- Carries the gearmotor whose eccentric lifts a vehicle's drive wheels off the floor.
- Datum: on the 6 mm steel base plate, under the shaft, at the motor's mounting face; x along the shaft.
- Motor: behind the face, 72 mm square, shaft 51 mm up, centring rim 30 × 4 mm, four M5 threads in a 52 mm square.
- The eccentric's hub starts at x 6, its track runs from 16 to 28, and it is pressed down with 640 N. A moving hook comes back to x 9.
- Base plate: 5.5 mm holes at x −35 and −57, y ±42, screwed from below.
- Two flat switches, 8 mm thick, face a screw head that circles at 20 mm radius, one on each side; sensing gap 1.5 mm, M3 screws 11 and 20 mm behind their sensing ends.
- 200 a year.

Hub and hook leave less than 6 mm in front of the motor, so the upright is a plain 5 mm sheet without ribs. It is laser-cut S235 with one bend, 104 mm wide and 88 mm high, zinc plated.

The eccentric presses down ahead of the foot and tries to tip the stand forward. The load acts at x 22 and the foot's contact ends at x −5, where the bend begins: 640 × 27 = 17 N m, or 40 MPa in 433 mm³.

The foot runs back under the motor to x −65, which puts its screws behind the tipping edge. Nuts would be hard to hold there, so the foot itself is tapped M5, with six pitches in its thickness.

A 30.5 mm hole centres the motor on its rim. The switches screw onto the same upright, with M3 threads 32.5 and 41.5 mm from the shaft on each side. Motor, eccentric and switches can thus be set on the bench and go in as one unit.

The part in CadQuery (millimetres):

```python
"""Motor stand, drawn in the vehicle's frame: the brief's datum lies at x -93, y 0, z 164 here."""

import cadquery as cq

BRIDGE_Z = 164
SWITCH_HOLES, SWITCH_GAP = (11, 20), 1.5
CAM_Z = 215
CAM_SHAFT = 12
FLAG_SCREW_L = 10
STAND_X, STAND_T, STAND_W, STAND_TOP, STAND_FOOT, LIFT_MOTOR_HOLES = -88, 5, 104, 252, -158, 52
STAND_SCREWS = [(x, y) for x in (-128, -150) for y in (-42, 42)]
CLEAR = {3: 3.4, 4: 4.5, 5: 5.5, 6: 6.6, 8: 9, 10: 11}
SIDES = (1, -1)

FLAG_R = CAM_SHAFT / 2 + FLAG_SCREW_L + 4  # top of the screw's head, which points left when parked and right when raised
LIFT_SWITCH_SCREWS = [(s * (FLAG_R + SWITCH_GAP + x), 0) for s in SIDES for x in SWITCH_HOLES]

# bent sheet
stand = (
    cq.Workplane("XZ")
    .polyline([
        (STAND_FOOT, BRIDGE_Z),
        (STAND_X, BRIDGE_Z),
        (STAND_X, STAND_TOP),
        (STAND_X - STAND_T, STAND_TOP),
        (STAND_X - STAND_T, BRIDGE_Z + STAND_T),
        (STAND_FOOT, BRIDGE_Z + STAND_T),
    ])
    .close()
    .extrude(STAND_W / 2, both=True)
)
stand = (
    stand.edges("|Y")
    .edges(cq.selectors.NearestToPointSelector((STAND_X, 0, BRIDGE_Z)))
    .fillet(2 * STAND_T)
)
stand = (
    stand.edges("|Y")
    .edges(cq.selectors.NearestToPointSelector((STAND_X - STAND_T, 0, BRIDGE_Z + STAND_T)))
    .fillet(STAND_T)
)

# lift motor and switches, in the upright
stand = (
    stand.copyWorkplane(cq.Workplane("YZ", origin=(STAND_X, 0, CAM_Z)))
    .pushPoints([(0, 0)])
    .hole(30.5)
    .rarray(LIFT_MOTOR_HOLES, LIFT_MOTOR_HOLES, 2, 2)
    .hole(CLEAR[5])
    .pushPoints(LIFT_SWITCH_SCREWS)
    .hole(3)
)

# stand screws, in the foot
stand = (
    stand.copyWorkplane(cq.Workplane("XY", origin=(0, 0, BRIDGE_Z + STAND_T)))
    .pushPoints(STAND_SCREWS)
    .hole(5)
)

result = stand
```
